Each of these fixed axles carries a wheel, or a pair of wheels on a rocking arm, between the two side plates of a track frame. Measured from the track's centre line, the plates' inner faces stand at 79 mm on either side; the inner plate is 4 mm thick, with a 13 mm hole and a 9.5 mm thick M12 nut welded behind it, and only 17 mm separates it from the vehicle's wall, so the axle must go in and be tightened from outside. The outer plate has a 10.5 mm hole, the bearings have a 20 mm bore and slide on by hand, up to 3.7 kN acts at mid-span in wet soil, and 160 are made a year.

At mid-span the load gives 3.7 kN x 158 mm / 4 = 146 N m. On 20 mm that is 187 MPa, which C45 bears and plain mild steel would bear with little to spare.

The axle is turned, ground to 19.965 mm and zinc plated against rust. A coat of 5 to 8 µm brings it to about 19.98 mm, on which bearings slide without shake. The body is 158 mm long and fills the space between the plates.

A bolt cannot be put in from behind the inner plate, so the axle ends in its own M12 stud, 16 mm long. A 3.5 mm relief lies inside the plate's thickness, and the nut gets full thread over its 9.5 mm. The shoulder then pulls up square on the plate.

The outer end does two jobs. A 12 mm hexagon socket, 5 mm deep, takes the key that tightens the stud. Below it, an M10 thread takes the outer plate's screw. These holes end about 32 mm deep, well away from the highest bending moment.

The model, in CadQuery:

```python
"""Long axle."""

from math import cos, radians, tan
import cadquery as cq

AXLE_D = 19.98
AXLE_THREAD = 10
STUD_D, STUD_L, STUD_RELIEF, STUD_RELIEF_D = 12, 16, 3.5, 9.4  # the stud goes through the inner plate into the nut behind it
KEY_FLATS, KEY_DEPTH, KEY_DRILL, KEY_DRILL_DEPTH, KEYED_THREAD_DEPTH = 12.1, 5, 12, 6.5, 26  # socket for a 12 mm key in the outer end, and the thread under it
FRAME_HALF = 79
COARSE = {3: 0.5, 4: 0.7, 5: 0.8, 6: 1, 8: 1.25, 10: 1.5, 12: 1.75, 16: 2}


def tapped_hole(d, depth, z):
    """Points of a blind tapped hole that opens toward +Z at z, from the foot of its thread in to the axis."""
    core, drilled = (d - COARSE[d]) / 2, depth + 3 * COARSE[d]
    return [(d / 2, z - depth), (core, z - depth), (core, z - drilled), (0, z - drilled - core * tan(radians(20)))]


d = AXLE_D
end = FRAME_HALF

neck, tip = -FRAME_HALF - STUD_RELIEF, -FRAME_HALF - STUD_L
stud = [
    (0, tip),
    (STUD_D / 2 - 1.2, tip),
    (STUD_D / 2, tip + 1.2),
    (STUD_D / 2, neck),
    (STUD_RELIEF_D / 2, neck),
    (STUD_RELIEF_D / 2, -FRAME_HALF),
]
body = [
    (d / 2 - 0.5, -FRAME_HALF),
    (d / 2, -FRAME_HALF + 0.5),
    (d / 2, end - 0.5),
    (d / 2 - 0.5, end),
]
socket = [
    (KEY_DRILL / 2 + 0.5, end),
    (KEY_DRILL / 2, end - 0.5),
    (KEY_DRILL / 2, end - KEY_DRILL_DEPTH),
    (AXLE_THREAD / 2, end - KEY_DRILL_DEPTH - 0.4),
]

hexagon = (
    cq.Workplane("XY", origin=(0, 0, end - KEY_DEPTH))
    .polygon(6, KEY_FLATS / cos(radians(30)))
    .extrude(KEY_DEPTH)
)

result = (
    cq.Workplane("XZ")
    .polyline(stud + body + socket + tapped_hole(AXLE_THREAD, KEYED_THREAD_DEPTH, end))
    .close()
    .revolve(360, (0, 0, 0), (0, 1, 0))
    .cut(hexagon)
)
```
